- Last compound gear before the output of a micro servo; the most heavily loaded pinion in the train.
- Datum: top of the Ø1.8 hub that it rests on, z up, mm. Turns on a fixed Ø1.0 pin.
- Both mates share one axis, 6.0 away toward +x; pressure angle 22.5°. Profile shift is +0.4 module on the driving pinion and -0.4 on the driven wheel; their tip radii are 1.905 and 4.832.
- Driven by a 10-tooth, module 0.3 pinion, z = -0.2 to 2.0, at 3:1.
- Drives a 23-tooth, module 0.4 wheel, z = 2.1 to 6.1.
- Room: radius 5.0 up to z = 3.1; above that a wall at radius 2.07 on the side away from the output, with a ceiling at z = 6.3.
- At stall 12 N at the wheel and 34 N at the pinion; a third of that in steady work. About 280 rpm, both directions.
- 500,000 a year, greased.

34 N on the last pinion decides this gear. The centres leave it seven teeth of module 0.4, and over the full 4.0 mm of its mate's face the roots see 34 / (4.0 x 0.4 x 0.4) = 53 MPa. I estimate 66 MPa with the notch, at the edge of acetal's yield, so stall has no margin; steady work is a third. The tooth tips reach a radius of 1.91 mm and clear the wall by 0.16 mm.

The wheel has 30 teeth and is 1.9 mm thick. A web that thick would sink as it cools, so a ring recess 0.7 mm deep cores it from below. The recess also hides the gate, and inside it a flat stays for the hub underneath.

A 2.0 mm hub stands 0.1 mm above the pinion and ends 0.1 mm under the ceiling, so the teeth never touch it. The bore is 1.04 mm.

The model, in CadQuery:

```python
"""Third gear. Turns on the pin; its hub ends just under the ceiling of its room."""

from math import atan, cos, hypot, pi, radians, sin, sqrt, tan
import cadquery as cq

INNER_R = 0.3
DECK_Z = 15.6
END_PLAY = 0.1
RUN_PLAY = 0.04
STEP = 0.1
MESH_3, MESH_4 = (0.3, 10, 30, 1.35, 0.55), (0.4, 7, 23, 1.28, 0.58)
PRESSURE_ANGLE, SHIFT, BACKLASH, TIP_CLEAR = 22.5, 0.4, 0.1, 0.15  # the last three in modules
WHEEL_GAP_TAPER = 0.55  # a wheel's gaps narrow to this share below the involute, so that its teeth spread at the root
FACE_1, FACE_2, FACE_3, FACE_4, WHEEL_GAP = 0.7, 0.9, 1.9, 4.0, 0.2
THRUST_D, THRUST_H, BORE_LEAD = 1.8, 0.2, 0.15
CORED_3 = (1.5, 3.3, 0.7)
GEAR_1_Z = DECK_Z + THRUST_H
GEAR_2_Z = GEAR_1_Z + FACE_1 + WHEEL_GAP
GEAR_3_Z = GEAR_2_Z + FACE_2 + WHEEL_GAP
GEAR_4_Z = GEAR_3_Z + FACE_3 + WHEEL_GAP
CEILING_Z = GEAR_4_Z + FACE_4 + WHEEL_GAP
PIN_D = 1.0


def polar(r, angle):
    return (r * cos(angle), r * sin(angle))


def gear_outline(module, teeth, tip, mate_teeth, mate_tip, shift, first_tooth, gap_taper=1.0):
    """Involute flanks as far down as the mate's tips reach, then a full round root; one tooth points to first_tooth (degrees)."""
    alpha, pitch_r, mate_r, step = radians(PRESSURE_ANGLE), module * teeth / 2, module * mate_teeth / 2, 2 * pi / teeth
    base_r, tip_r, root_r = pitch_r * cos(alpha), pitch_r + tip * module, pitch_r - (mate_tip + TIP_CLEAR) * module
    at_base = (pi / 2 + 2 * shift * tan(alpha) - BACKLASH / 2) / teeth + tan(alpha) - alpha
    reach = sqrt((mate_r + mate_tip * module) ** 2 - (mate_r * cos(alpha)) ** 2)
    first, last = max(0, (pitch_r + mate_r) * sin(alpha) - reach) / base_r, sqrt(tip_r**2 - base_r**2) / base_r
    rolls = [first + (last - first) * sqrt(k / 5) for k in range(6)]
    flank = [(base_r * hypot(1, roll), at_base - roll + atan(roll)) for roll in rolls]
    form_r, gap = flank[0][0], step / 2 - flank[0][1]
    pull_r = (4 * root_r - form_r * cos(gap)) / (3 * cos(gap_taper * gap))
    root = [(pull_r, -gap_taper * gap), (pull_r, gap_taper * gap), (form_r, gap)]
    outline = cq.Workplane("XY").moveTo(*polar(form_r, radians(first_tooth) - flank[0][1]))
    for k in range(teeth):
        mid = radians(first_tooth) + k * step
        rise = [polar(r, mid - half) for r, half in flank]
        fall = [polar(r, mid + half) for r, half in reversed(flank)]
        outline = (
            outline.spline(rise[1:], includeCurrent=True)
            .threePointArc(polar(tip_r, mid), fall[0])
            .spline(fall[1:], includeCurrent=True)
            .bezier([polar(r, mid + step / 2 + aside) for r, aside in root], includeCurrent=True)
        )
    return outline.close()


def pinion_outline(mesh, toward):
    """A tooth points toward the wheel that it drives."""
    module, pinion, wheel, pinion_tip, wheel_tip = mesh
    return gear_outline(module, pinion, pinion_tip, wheel, wheel_tip, SHIFT, toward)


def wheel_outline(mesh, toward, inward=0.0):
    """A gap points toward the pinion that drives it; inward moves tips, flanks and roots toward the axis."""
    module, pinion, wheel, pinion_tip, wheel_tip = mesh
    return gear_outline(module, wheel, wheel_tip - inward, pinion, pinion_tip + inward, -SHIFT - inward, toward + 180 / wheel, WHEEL_GAP_TAPER)


height, bore_r = CEILING_Z - END_PLAY - GEAR_3_Z, (PIN_D + RUN_PLAY) / 2
core_inner_r, core_outer_r, core_depth = CORED_3

wheel = wheel_outline(MESH_3, 0).extrude(FACE_3)
pinion = pinion_outline(MESH_4, 0).extrude(WHEEL_GAP + FACE_4).translate((0, 0, FACE_3))
hub = cq.Workplane("XY").circle(THRUST_D / 2 + STEP).extrude(height)
coring = (
    cq.Workplane("XY")
    .circle(core_outer_r)
    .circle(core_inner_r)
    .extrude(core_depth)
    .faces(">Z")
    .edges()
    .fillet(INNER_R)
)

result = (
    wheel.union(pinion)
    .union(hub)
    .cut(coring)
    .faces("<Z")
    .workplane(origin=(0, 0, 0))
    .cskHole(2 * bore_r, 2 * bore_r + BORE_LEAD, 60)
)
```
